Two upright gear pins in our servo stand fixed at their lower ends, and the aluminium cover must steady their upper ends as it goes on. Design the piece that does this; we need 3,000 a year.

Measure from the floor of the blind seat in the cover, downward. The seat is 1.6 mm deep and can be up to 3.5 mm across. The pin is hardened and ground, 1.5 mm m6, and its end, which has a 0.15 mm chamfer, stops 0.25 to 0.45 mm from the floor, since pins vary in length. A hardened steel gear turns on the pin, with its end face at 1.75 mm. That face may touch your part but mustn't touch the cover, and the gear should keep about 0.05 mm of end play. The pin doesn't turn. It pushes sideways with up to 220 N when the servo stalls. There is grease.

A hardened gear face will rub on this part, so I choose phosphor bronze, turned and drilled in one chucking so that bore and outside run true.

The length is 1.7 mm. In a 1.6 mm seat it stands 0.1 mm proud, which keeps the gear off the cover and leaves the 0.05 mm of end play.

The bore closes a little in pressing, so it is lapped to 1.51 mm afterwards. An m6 pin measures 1.502 to 1.508 mm, so the cover slides on by hand with at most 0.008 mm of play. A 0.15 mm chamfer at the open end finds the pin. Between that chamfer and the pin's own, 0.95 mm of bore carries load with the shortest pin: 220 / (0.95 x 1.5) = 154 MPa, acceptable for a pin that stands still.

Outside, 2.62 mm presses into a 2.6 mm seat, with a tapered leading end to start it straight. The wall is about 0.55 mm.

CAD program (build123d, mm):

```python
"""Pin bush, drawn upside down: z = 0 lies on the floor of the seat, and z runs down toward the gear."""

from build123d import *

SMALL_LEAD_IN = 0.15
PIN_GUIDE_D = 1.51
TOP_BUSH_D = 2.6
TOP_BUSH_L = 1.7
BUSH_TIGHT = 0.02
TOOTH_CHAMFER = 0.1


def section(points):
    """Half the section of a turned piece, from (diameter, z) points."""
    with BuildSketch(Plane.XZ) as half:
        Polygon(*[(d / 2, z) for d, z in points], align=None)
    return half.sketch


def bush_blank(seat_d, length):
    return [(seat_d - 2 * TOOTH_CHAMFER, 0), (seat_d + BUSH_TIGHT, 2 * TOOTH_CHAMFER), (seat_d + BUSH_TIGHT, length)]


seat_d = TOP_BUSH_D
length = TOP_BUSH_L
bore_d = PIN_GUIDE_D

with BuildPart() as part:
    revolve(section([(bore_d, 0), *bush_blank(seat_d, length), (bore_d + 2 * SMALL_LEAD_IN, length), (bore_d, length - SMALL_LEAD_IN)]), Axis.Z)

result = part.part
```
